The middle joint of a prosthetic finger turns on this pin. A dealer must be able to take it out with hex keys. Positions run from the joint's middle, mm.

- Fork: 9.8 wide outside, 3.6 gap, 3 mm fitted hole. One side has a 90° countersink 4.5 across; the other a recess 4.8 across and 0.6 deep.
- Between the cheeks: a greased bronze bush, 3 bore and 3.5 long.
- An M2 × 3 screw with a flat head 4 × 0.5 closes the recessed side.
- Nothing may stand out past the fork, as other links pass it 0.25 away.
- Load: 870 N across the pin, shared by both cheeks. The joint swings about 110°.
- Sweat.
- 600 a year.

Links pass close on both sides, so both ends must lie flush. One end is a countersunk head and the other is drawn up by the flat screw in its recess. The pin stops 0.05 mm short of the recess's floor, so the screw's head clamps on the fork and not on the pin's end.

The M2 thread makes one end hollow, and the hole runs past a shear plane. There the section is π/4 × (2.97² − 2²) = 3.8 mm², and half of 870 N gives 115 MPa. Bending is worse: with the cheeks taken as supports at their middles it reaches about 530 MPa. Soft stainless would bend, so the pin is hardened 420. That stands sweat only fairly, as salt left on it can pit it: the pin must be passivated after grinding and kept greased, and changed if it shows pits.

It is turned from bar, with a broached hexagon in the head to hold it while the screw is tightened. The shank is ground to 2.97 mm, which leaves 0.03 mm for grease.

The part in CadQuery (millimetres):

```python
"""Middle pin."""

import math
import cadquery as cq

PIN_D, PIN_PLAY, PIN_HEAD_D, PIN_SHORT, PIN_THREAD, PIN_THREAD_L, PIN_SINK = 3, 0.03, 4.5, 0.05, 2, 3.8, 2.1
END_RECESS = (4.8, 0.6)
BONE_W = 9.8


def turned(profile):
    """The solid of a profile (radius, height) about the Z axis."""
    return cq.Workplane("XZ").polyline(profile).close().revolve(360, (0, 0), (0, 1))


def bore(z, way, *steps, sink=0, point=180):
    """A hole in steps (diameter, depth) from its mouth at z, up (way 1) or down (way -1), with a 90 degree countersink and the angle of the drill's point."""
    first = steps[0][0]
    profile, depth = [(0, 0)] + ([(sink / 2, 0)] if sink else []), max(sink - first, 0) / 2
    for d, end in steps:
        profile, depth = profile + [(d / 2, depth), (d / 2, end)], end
    profile.append((0, depth + steps[-1][0] / 2 * math.tan(math.radians(90 - point / 2))))
    return turned([(r, z + way * t) for r, t in profile])


def pin_profile(width, recess=0):
    r, head, end = (PIN_D - PIN_PLAY) / 2, PIN_HEAD_D / 2, recess + PIN_SHORT - width / 2
    return [(r - 0.1, end), (r, end + 0.2), (r, width / 2 - head + r), (head - 0.15, width / 2 - 0.15), (head - 0.15, width / 2)]


width = BONE_W
recess = END_RECESS[1]

profile = pin_profile(width, recess)
end = profile[0][1]

pin = (
    turned([(0, end), *profile, (0, width / 2)])
    .cut(bore(end, 1, (PIN_THREAD, PIN_THREAD_L), (1.6, PIN_THREAD_L + 0.8), sink=PIN_SINK, point=140))
    .cut(bore(width / 2, -1, (1.5, 1.8), point=140))
)
hexagon = (
    cq.Workplane("XY", origin=(0, 0, width / 2))
    .polygon(6, 2 * 0.76 / math.cos(math.radians(30)))
    .extrude(-1.4)
)

result = pin.cut(hexagon)
```
